The electrics of a mobile wall printer ride on its mast in a shallow box. Design the box; its flat lid is a separate part.

- Mast: two columns with M6 slot nuts on lines 240 mm apart, 280 mm over both. Cross ties, 6 mm thick, leave 594 mm of height between them. Braces pass 110 mm behind the mast.
- Inside: two power supplies (115 x 215 x 30 and 97 x 159 x 30 mm) and two boards (100 x 160 and 76 x 120 mm), on 8 mm standoffs.
- Seven round sockets, 16 mm thread, plugs 19 mm across: four up, three down, clear of the ties.
- On one side: mains inlet, switch and outlet (cut-outs 27.6 x 31.4, 22 x 28 and 24 x 31 mm) and a USB socket.
- Two 30 mm fans blow in from below; the air leaves through slots near the top of the lid.
- Metal parts must be earthed. About 3 kg complete.
- 300 a year, indoors.

The box fills the gap between the ties: 592 mm high, 280 mm wide. Standing the supplies and boards in two columns then keeps it only 42.8 mm deep. The supplies reach 38 mm, which leaves 4.8 mm to the lid.

The round sockets sit at mid-depth, 21.4 mm from the mast, so a 19 mm plug passes a 6 mm tie with 6 mm to spare.

It is one blank of 1.2 mm aluminium 5052-H32, laser-cut and bent, with no tooling. That alloy takes a bend radius equal to its thickness. Two 15 mm lips along the front stiffen the long sides and hold eight pressed-in M3 nuts for the lid.

Standoffs are pressed into the back. Four 6.6 mm holes, 240 x 540 mm apart, take the mast screws, and a hole near the inlet takes the earth stud. Slots under each fan let air in. The box is powder coated, with the contact points masked.

The model, in CadQuery:

```python
"""Cabinet."""

import math

import cadquery as cq

BOTH = (-1, 1)
SHEET = 1.2  # the box's sheet; the inside bend radius equals the thickness
CLEAR = {3: 3.4, 4: 4.5, 5: 5.5, 6: 6.6, 8: 9.0}
CLINCH_HOLE = 4.2  # M3 self-clinching nuts and standoffs
P40 = 40
MAST_W = 280
COLUMN_Y = (MAST_W - P40) / 2
CABINET_D, CABINET_H, CABINET_LIP = 42.8, 592, 15
CABINET_MID = CABINET_D / 2
CABINET_MOUNTS = [(s * COLUMN_Y, t * 270) for s in BOTH for t in BOTH]
LID_SCREWS = [(s * 131, z) for s in BOTH for z in (-240, -80, 105, 240)]
INLET_Z, SWITCH_Z, OUTLET_Z, USB_Z, OUTLET_HOLES, USB_HOLES = 186, 142, 72, 5, 28, 14
INLET_CUT, SWITCH_CUT, OUTLET_CUT = (27.6, 31.4), (22, 28), (24, 31)
SOCKETS = {"stop": (-100, 1, 3), "usb": (-55, 1, 5), "power": (40, 1, 4), "data": (80, 1, 8), "signals": (-105, -1, 10), "drives": (-72, -1, 6), "home": (-39, -1, 7)}
FANS, FAN_HOLES = (0, 60), 12
SUPPLY_48, SUPPLY_24 = (55, 135, 115, 215), (58, -150, 97, 159)  # y, z, width, length
MAIN_BOARD, STOP_BOARD = (-55, -150, 100, 160), (-52, 57, 76, 120)
EARTH_STUD = (-75, 235)
BOARD_INSET = 5

BEND = 2 * SHEET  # outside bend radius
DIAG = math.sqrt(0.5)


def corners(board):
    u, v, w, h = board
    return [(u + a * (w / 2 - BOARD_INSET), v + b * (h / 2 - BOARD_INSET)) for a in BOTH for b in BOTH]


def diagonal(board):
    return corners(board)[::3]


def slab(xs, ys, zs):
    size = [b - a for a, b in (xs, ys, zs)]
    return cq.Workplane("XY").box(*size, centered=False).translate((xs[0], ys[0], zs[0]))


def tray(plane, half, span):
    """The back sheet with a quarter bend along both edges, running span each way."""
    c = half - BEND
    outer, inner = BEND * DIAG, SHEET * DIAG
    return (
        cq.Workplane(plane)
        .moveTo(0, -c)
        .lineTo(0, c)
        .threePointArc((BEND - outer, c + outer), (BEND, half))
        .lineTo(BEND, half - SHEET)
        .threePointArc((BEND - inner, c + inner), (SHEET, c))
        .lineTo(SHEET, -c)
        .threePointArc((BEND - inner, -c - inner), (BEND, -half + SHEET))
        .lineTo(BEND, -half)
        .threePointArc((BEND - outer, -c - outer), (0, -c))
        .close()
        .extrude(span, both=True)
    )


def rods(plane, origin, points, d):
    """Cutters for plain holes through one sheet."""
    return cq.Workplane(plane, origin=origin).pushPoints(points).circle(d / 2).extrude(SHEET)


CABINET_PILLARS = diagonal(SUPPLY_48) + diagonal(SUPPLY_24) + corners(MAIN_BOARD) + corners(STOP_BOARD)
FAN_SCREWS = [(CABINET_MID + s * FAN_HOLES, y + s * FAN_HOLES) for y in FANS for s in BOTH]

w, h = MAST_W / 2, CABINET_H / 2
gap = SHEET + 0.2  # relief between neighbouring flanges

# back sheet and its four bends
body = tray("XY", w, h - BEND).union(tray("XZ", h, w - BEND))

# side and end flanges
side = slab((BEND, CABINET_D - BEND), (w - SHEET, w), (-h + gap, h - gap))
end = slab((BEND, CABINET_D), (-w + gap, w - gap), (h - SHEET, h))
body = body.union(side).union(side.mirror("XZ")).union(end).union(end.mirror("XY"))

# lips for the lid
x, y = CABINET_D - BEND, w - BEND
lip = (
    cq.Workplane("XY")
    .moveTo(x, w)
    .threePointArc((x + BEND * DIAG, y + BEND * DIAG), (CABINET_D, y))
    .lineTo(CABINET_D, w - CABINET_LIP)
    .lineTo(CABINET_D - SHEET, w - CABINET_LIP)
    .lineTo(CABINET_D - SHEET, y)
    .threePointArc((x + SHEET * DIAG, y + SHEET * DIAG), (x, w - SHEET))
    .close()
    .extrude(h - 6, both=True)
)
body = body.union(lip).union(lip.mirror("XZ"))

# lid screws, mounts, pillars and earth stud
body = body.cut(rods("YZ", (CABINET_D - SHEET, 0, 0), LID_SCREWS, CLINCH_HOLE))
body = body.cut(rods("YZ", (0, 0, 0), CABINET_MOUNTS, CLEAR[6]))
body = body.cut(rods("YZ", (0, 0, 0), CABINET_PILLARS, CLINCH_HOLE))
body = body.cut(rods("YZ", (0, 0, 0), [EARTH_STUD], 4))

# connectors in the -y side
wall = (0, -w + SHEET, 0)
for z, size in ((INLET_Z, INLET_CUT), (SWITCH_Z, SWITCH_CUT), (OUTLET_Z, OUTLET_CUT), (USB_Z, (13, 13))):  # IEC 60320 C14, rocker, C13, USB-B
    body = body.cut(
        cq.Workplane("XZ", origin=wall).center(CABINET_MID, z).rect(*size).extrude(SHEET).edges("|Y").fillet(0.5)
    )
connector_screws = [(CABINET_MID, z + s * apart) for z, apart in ((OUTLET_Z, OUTLET_HOLES), (USB_Z, USB_HOLES)) for s in BOTH]
body = body.cut(rods("XZ", wall, connector_screws, CLEAR[3]))

# sockets in both ends
for s, z in ((-1, -h), (1, h - SHEET)):
    sockets = [(CABINET_MID, y) for y, end_side, _ in SOCKETS.values() if end_side == s]
    body = body.cut(rods("XY", (0, 0, z), sockets, 16.2))  # GX16

# fans in the bottom
body = body.cut(rods("XY", (0, 0, -h), FAN_SCREWS, CLEAR[3]))
for length, offsets in ((26, (-2.6, 2.6)), (14, (-7.8, 7.8))):
    body = body.cut(
        cq.Workplane("XY", origin=(0, 0, -h))
        .pushPoints([(CABINET_MID, y + d) for y in FANS for d in offsets])
        .slot2D(length, 3.6)
        .extrude(SHEET)
    )

result = body
```
